- The bottom of a shovel that a mini dumper drives into a heap and then swings overhead, to spill backward into its own hopper.
- It sits between two arms, 763 mm apart inside, which end at 725 mm. Datum: the arms' rear bolt holes, measured along the arms. Heights count from the arms' line, which runs 3 mm below the centres of these holes.
- Digging, the arms point 25 degrees below level; at the top of the swing, 66.5 degrees above it.
- A 30 mm cross tube joins the arms at 441 mm, 7 mm above their line. The floor rests on it.
- Side walls stand on both edges, and a cutting lip 40 mm deep is fixed to the front.
- The hopper is 709 mm wide inside. The tracks are 744 mm wide overall.
- Load: 500 N of soil, plus the push into the heap.
- Abrasive, wet. 500 a year.

One floor has to be a scoop at the bottom and a chute at the top. I fold it from a single 3.04 mm S235 sheet in three panels.

The rear panel slopes 21 degrees down from the arms' line. With the arms up at 66.5 degrees it becomes a 45-degree chute toward the hopper. With the arms down, the front two panels lie within 8 degrees of level, so the shovel slides in under the heap, and the rear panel stands up behind as its back.

In plan the floor tapers by 8 degrees on each side. At the rear it is 672 mm wide, so the soil falls between the hopper's walls. At the front it is 801 mm wide, more than the tracks, which therefore run on ground that the shovel has cleared. The two bends, of 39 and 12 degrees, also stiffen the sheet across its width.

The model, in CadQuery:

```python
"""Shovel floor. x runs forward along the arms from their rear bolt holes; z = 0 is the arms' line, 3 mm below these holes."""

from math import atan2, cos, radians, sin, tan
import cadquery as cq

SHEET = 3.04
BEND = 4  # inside radius of a bend
HOPPER_Y = 357.5
RIM = (20, 30, 2)
ARM_Y = HOPPER_Y + RIM[0] + 4
ARM_L = 725
TAPER = 8
SCOOP_LINE = [(423, 32), (668, -63), (770, -31), (883, 33)]


def beside(line, distance):
    """The corners of a line moved sideways, to the left if distance > 0."""
    angles = [atan2(z1 - z0, x1 - x0) for (x0, z0), (x1, z1) in zip(line, line[1:])]
    points = []
    for (x, z), before, after in zip(line, angles[:1] + angles, angles + angles[-1:]):
        middle = (before + after) / 2
        reach = distance / cos((after - before) / 2)
        points.append((x - reach * sin(middle), z + reach * cos(middle)))
    return points


def folded(line, thickness, radius, width):
    """A bent sheet whose middle follows a line that always turns upward."""
    upper = beside(line, thickness / 2)
    lower = beside(line, -thickness / 2)
    sheet = cq.Workplane("XZ").polyline(upper + lower[::-1]).close().extrude(width / 2, both=True)
    for side, bend in ((upper, radius), (lower, radius + thickness)):
        for x, z in side[1:-1]:
            sheet = sheet.edges(cq.selectors.NearestToPointSelector((x, 0, z))).fillet(bend)
    return sheet


def scoop_y(x):
    """Half the shovel's inside width; it narrows toward the hopper."""
    return ARM_Y - SHEET / cos(radians(TAPER)) + (x - ARM_L) * tan(radians(TAPER))


def scoop_plan(rear, front):
    return [(rear, -scoop_y(rear)), (front, -scoop_y(front)), (front, scoop_y(front)), (rear, scoop_y(rear))]


plan = cq.Workplane("XY").polyline(scoop_plan(0, 2 * ARM_L)).close().extrude(ARM_L, both=True)
floor = folded(SCOOP_LINE, SHEET, BEND, 4 * ARM_Y).intersect(plan)

result = floor
```
